An M8 ball stud carries the thumb unit of a hand exoskeleton and is screwed into that unit's rear face, where strong threadlocker holds it; this wheel runs on the same thread and is tightened by hand against the face, as a second guard against the stud's working loose. The face is a 16 mm boss, 15 mm from the centre of the 14 mm ball, and the stud's thread begins 8.5 mm from that centre. The ball sits in an 18 mm socket whose rim ends 4.2 mm from the centre, and the stud tilts 20 degrees each way without the wheel touching it. The thumb drive loads the mount with up to 1.9 N·m; 100 a year.

The wheel is a jam nut for fingers. Finger-tight, it can't be relied on to hold the stud alone, so the threadlocker must not be left out. It has to fit between the socket and the boss, so it is 6 mm high and lies from 9 to 15 mm from the ball's centre, wholly on the thread.

At 19 mm across it stands 1.5 mm proud of the 16 mm boss all round, where fingers can reach it. When the stud tilts 20 degrees, the wheel's lower corner comes down to 9 × cos 20 - 9.5 × sin 20 = 5.2 mm above the centre, still above the socket's rim.

It is printed in PA12 with the bore upright. An M8 thread in nylon would wear with repeated tightening, so the 9 mm bore takes a metal insert over the full 6 mm. Twenty even flutes give grip wherever the wheel comes to rest, and both edges are chamfered 0.6 mm.

The model, in build123d:

```python
"""Lock wheel. z = 0 is its face toward the ball, 9 mm from the ball's centre; +z points to the boss."""

import math
from build123d import *

BALL_NECK_D = 8
WHEEL_D = 19
WHEEL_H = 6
WHEEL_RIBS = 20


def polar(r, degrees):
    return r * math.cos(math.radians(degrees)), r * math.sin(math.radians(degrees))


def boss(at, way, d, length, mode=Mode.ADD):
    with Locations(Plane(at, z_dir=way)):
        Cylinder(d / 2, length, align=(Align.CENTER, Align.CENTER, Align.MIN), mode=mode)


def bore(at, way, d, depth):
    boss(at, way, d, depth, Mode.SUBTRACT)


Z = Vector(0, 0, 1)


def ribbed_wheel(d, height, flutes):
    with BuildPart() as wheel:
        boss((0, 0, 0), Z, d, height)
        chamfer(edges().filter_by(GeomType.CIRCLE), 0.6)
        with Locations([polar(d / 2 + 0.1, a) for a in flutes]):
            Cylinder(0.85, height, align=(Align.CENTER, Align.CENTER, Align.MIN), mode=Mode.SUBTRACT)
    return wheel.part


with BuildPart() as wheel:
    add(ribbed_wheel(WHEEL_D, WHEEL_H, range(0, 360, 360 // WHEEL_RIBS)))
    bore((0, 0, 0), Z, BALL_NECK_D + 1, WHEEL_H)

result = wheel.part
```
